A running robot's hip turns first about an upright yaw axis, then about a fore-and-aft roll axis. This link joins the two drives. Origin: where the axes cross; x to the rear, z up.

Yaw drive: its output faces down at z = 104, with nine M6 threads on 49 mm, the first at 20°, a 20 mm centring recess, and a 4 mm dowel at x = −15. Its inner bearing ring needs a 68 mm hub under it, which turns inside an 80 mm hole.

Roll drive: bolts on from behind at x = 78, with twelve M4 screws on 102 mm, six above and six below, 24° apart. Its 90 mm bearing stands 11 mm forward of that face and is clamped by its outer ring. The roll link's 68 mm hub comes through from the front.

Loads: 400 N m of pitching from the hip drive, whose axis lies at x = −35, and with it 1.3 kN upward on that axis at landing, three times the robot's 45 kg; 150 N m about yaw and about roll. The pelvis is above z = 101 outside the 80 mm hole. Outside its hub the roll link reaches back to x = 58; ahead of x = 45 the hip drive swings up to z = 80. A cable needs a tie point at x = 114, y = 0. 100 a year.

The pitching moment decides the section. It has to climb from the roll bearing to the yaw drive through a neck behind the swinging hip drive. I make ring and neck equally deep, from x = 59 to 78. The landing force acts 103.5 mm ahead of the neck's middle and adds 1,300 × 0.1035 = 135 N m to the drive's 400. The neck is 46 mm wide, so 535 N m gives 535,000 / (46 × 19² / 6) = 193 MPa. That suits 7075-T6, which yields at about 500 MPa, milled from one block; a joint at this corner would sit where the load is highest.

The ring is 110 mm outside and 90 inside, with an 80 mm lip that clamps the bearing. Its seat is 10.97 mm deep, so that the screws squeeze the bearing first.

The top plate lies from z = 81 to 98, between hip drive and pelvis. Its 68 mm hub rises to 104. The M6 heads sink in from below and leave 6 mm under them. A 7.5 mm radius eases the corner of neck and plate.

Behind the ring only a tail 3 mm thick goes on, as it just holds the cable.

CAD program (build123d, mm):

```python
"""Yaw bracket. A deep ring round the roll bearing, and a neck as deep, carry the hip's pitching moment up to the yaw drive"""

import math
from build123d import *

def polar(r, angle, at=(0, 0)):
    return at[0] + r * math.cos(math.radians(angle)), at[1] + r * math.sin(math.radians(angle))


def circle_of(count, d, first=0, at=(0, 0)):
    return [polar(d / 2, first + 360 * k / count, at) for k in range(count)]


PITCH = {2.5: 0.45, 3: 0.5, 4: 0.7, 5: 0.8, 6: 1.0}
CLEAR = {2.5: 2.9, 3: 3.4, 4: 4.5, 5: 5.5, 6: 6.6}
CAP_HEAD = {3: (5.5, 3, 2.5), 4: (7, 4, 3), 5: (8.5, 5, 4), 6: (10, 6, 5)}  # ISO 4762: across, high, key
PLAY = 0.04
NIP = 0.03  # clamp rings and mounting faces are finished to suit each crossed roller bearing, so that the screws squeeze both its rings by this much
SMALL_RECESS = 20
HIP_OUTPUT = dict(bearing=(60, 90, 13), face=-5, mount=7, clamp=68, lip=80, bolt=6, grip=6, bolts=circle_of(9, 49, 20), dowel=[polar(15, 180)])
CLAMP_RING = 1
SLIP = 0.01
HIP_MOUNT = [polar(51, a + b) for a in (0, 180) for b in range(-60, 61, 24)]
HIP_FLANGE_D = 110
YAW_FACE, ROLL_FACE, HIP_SEAT = 104, 66, HIP_OUTPUT["mount"] - HIP_OUTPUT["face"]  # the drives' output faces, and their mounting faces behind them
YAW_PLATE = (81, 98)
ROLL_RING = (59, ROLL_FACE + HIP_SEAT)
ADD, CUT, KEEP = Mode.ADD, Mode.SUBTRACT, Mode.INTERSECT
FRONT = Plane.YZ  # sketch (y, z), heights along x
SIDE = Plane.XZ  # sketch (x, z), heights toward the left


def disc(d, at=(0, 0)):
    return Face(Wire.make_circle(d / 2, Plane(origin=at)))


def chained(bends):
    """A face from corners (one point) and arcs (three points), joined by straight lines."""
    edges = []
    for bend, after in zip(bends, bends[1:] + bends[:1]):
        if len(bend) == 3:
            edges.append(Edge.make_three_point_arc(*bend))
        if (after[0] - bend[-1]).length > 1e-6:
            edges.append(Edge.make_line(bend[-1], after[0]))
    face = Face(Wire(edges))
    return face if face.normal_at().Z > 0 else -face


def outline(corners, radius=0):
    """A face through corners (x, y) or (x, y, radius)."""
    points, bends = [Vector(*c[:2]) for c in corners], []
    for k, corner in enumerate(corners):
        p, r = points[k], corner[2] if len(corner) > 2 else radius
        a, b = (points[k - 1] - p).normalized(), (points[(k + 1) % len(points)] - p).normalized()
        half = math.acos(max(-1, a.dot(b))) / 2
        bends.append([p + a * (r / math.tan(half)), p + (a + b).normalized() * (r / math.sin(half) - r), p + b * (r / math.tan(half))] if r else [p])
    return chained(bends)


def panel(x0, x1, y0, y1, radius=0):
    return outline([(x0, y0), (x1, y0), (x1, y1), (x0, y1)], radius)


def tangents(circles):
    """The direction of the outward normal on each straight of a band round circles."""
    return [math.degrees(math.atan2(b[1] - a[1], b[0] - a[0]) - math.acos((a[2] - b[2]) / math.dist(a[:2], b[:2]))) for a, b in zip(circles, circles[1:] + circles[:1])]


def wrap(stations, inset=0):
    """The face inside a band laid anticlockwise round circles (x, y, r) and through corners (x, y, -r) that are eased with r."""
    normals, bends = tangents([(x, y, max(r, 0)) for x, y, r in stations]), []
    for k, (x, y, r) in enumerate(stations):
        sweep = (normals[k] - normals[k - 1]) % 360
        if r < 0:
            sweep, r = (sweep - 360, r) if sweep > 180 else (sweep, -r)
            x, y = polar(-r / math.cos(math.radians(sweep / 2)), normals[k - 1] + sweep / 2, (x, y))
        bends.append([Vector(polar(r - inset, normals[k - 1] + sweep * f, (x, y))) for f in (0, 0.5, 1)])
    return chained(bends)


def slab(sketch, z0, z1, mode=ADD, on=Plane.XY):
    """Extrudes a sketch, or a list of them, between two heights over a plane."""
    faces = [on.offset(min(z0, z1)) * f for s in (sketch if isinstance(sketch, list) else [sketch]) for f in s.faces()]
    extrude(faces, amount=abs(z1 - z0), dir=on.z_dir, mode=mode)


def posts(spots, d, z0, z1, on=Plane.XY):
    slab([disc(d, p) for p in spots], z0, z1, ADD, on)


def drill(spots, d, z0, z1, on=Plane.XY):
    slab([disc(d, p) for p in spots], z0, z1, CUT, on)


def tap(spots, size, mouth, end, on=Plane.XY):
    """Blind threads, with the core hole running two pitches further."""
    drill(spots, size, mouth, end, on)
    drill(spots, size - PITCH[size], end, end + math.copysign(2 * PITCH[size], end - mouth), on)


def sunk(spots, size, mouth, seat, end, on=Plane.XY, head=CAP_HEAD):
    """Counterbored clearance holes."""
    drill(spots, math.ceil(head[size][0] + 0.3), mouth, seat, on)
    drill(spots, CLEAR[size], seat, end, on)


def turned_by(spots, angle, at=(0, 0)):
    return [polar(math.hypot(*p), math.degrees(math.atan2(p[1], p[0])) + angle, at) for p in spots]


def output_hub(output, face, back, clock, on=Plane.XY):
    """What bolts to a small drive's output: hub, pilot, bolt circle and a dowel."""
    way = math.copysign(1, face - back)
    posts([(0, 0)], output["clamp"], back, face, on)
    posts([(0, 0)], SMALL_RECESS - PLAY, face, face + 2 * way, on)
    drill([(0, 0)], 14, back, face + 2 * way, on)
    if output is HIP_OUTPUT:
        drill([(0, 0)], 20, back, face - 3 * way, on)
    sunk(turned_by(output["bolts"], clock), output["bolt"], back, face - output["grip"] * way, face, on)
    drill(turned_by(output["dowel"], clock), 4.1, back, face, on)


def drive_seat(output, at, seat, through, on=Plane.XY):
    """What a small drive bolts to: the bore for its bearing, and the lip that clamps the outer ring."""
    deep = output["mount"] - output["face"] - CLAMP_RING - NIP
    drill([at], output["bearing"][1] + SLIP, seat, seat + math.copysign(deep, through - seat), on)
    drill([at], output["lip"], seat, through, on)


(low, high), (front, rear) = YAW_PLATE, ROLL_RING
with BuildPart() as part:
    slab(outline([(front, -60), (rear, -60), (rear, low + 2), (front - 9, low + 2), (front - 9, low), (front, low, 7.5)]), -60, 60, ADD, SIDE)
    slab(wrap([(0, 0, HIP_FLANGE_D / 2), (23, 62, -10), (23, high, -1), (-23, high, -1), (-23, 62, -10)]), front - 9, rear, KEEP, FRONT)
    slab(wrap([(0, 0, HIP_OUTPUT["clamp"] / 2 + 1), (116, -12, 8), (116, 12, 8)]), low, high)
    slab(panel(rear + 2, 130, -40, 40), low + 3, high, CUT)  # the tail only holds the cable
    output_hub(HIP_OUTPUT, YAW_FACE, low, 0)
    drive_seat(HIP_OUTPUT, (0, 0), rear, front, FRONT)
    tap(turned_by(HIP_MOUNT, 90), 4, rear, rear - 9.5, FRONT)

result = part.part
```
